Beside each servo of a rehabilitation glove, a small guide turns a 0.5 mm braided line from the swinging horn onto the way across the lid. It stands on a plastic lid that offers 4.6 mm of depth, in two 1.1 mm holes 3 mm apart. The line slides through it, up to about 2 mm above the lid, thousands of times, and must not fray. In a jerk it pushes sideways, in line with the two holes, with 25 N at 1.5 mm above the lid. Sweat reaches it. Five go into each glove, so 150 are needed a year.

A staple of 1 mm stainless wire does this with no joint and no sharp edge where the line runs. Drawn 304 is round, smooth and proof against sweat. Tumbling takes off what burr is left.

The wire is bent round a 2 mm pin, which gives legs 3 mm apart and an opening four times the line's width. The legs rise 1.5 mm straight before the arch starts, so the opening reaches 2.5 mm above the lid. Below, they go down the full 4.6 mm for glue, and both cut ends are buried there.

Two legs keep a line from turning the eyelet, which a single leg would allow. They also share the jerk: 12.5 N × 1.5 mm on a 1 mm wire is 190 MPa at most, well within drawn wire.

The model, in OpenSCAD:

```openscad
// Lid eyelet. A staple; its origin lies on the lid, between its legs.

$fn = 96;

WIRE_D = 1;
EYE_R = 1.5;
// straight legs above and below the lid's face
STAPLE_UP = 1.5;
STAPLE_DOWN = 4.6;

module leg() {
    length = STAPLE_UP + STAPLE_DOWN;
    translate([0, 0, -length])
        cylinder(d = WIRE_D, h = length);
}

module bow() {
    rotate([90, 0, 90])
        rotate_extrude(angle = 180)
            translate([EYE_R, 0])
                circle(d = WIRE_D);
}

module eyelet() {
    translate([0, 0, STAPLE_UP])
        union() {
            bow();
            for (y = [-EYE_R, EYE_R])
                translate([0, y, 0])
                    leg();
        }
}

eyelet();
```
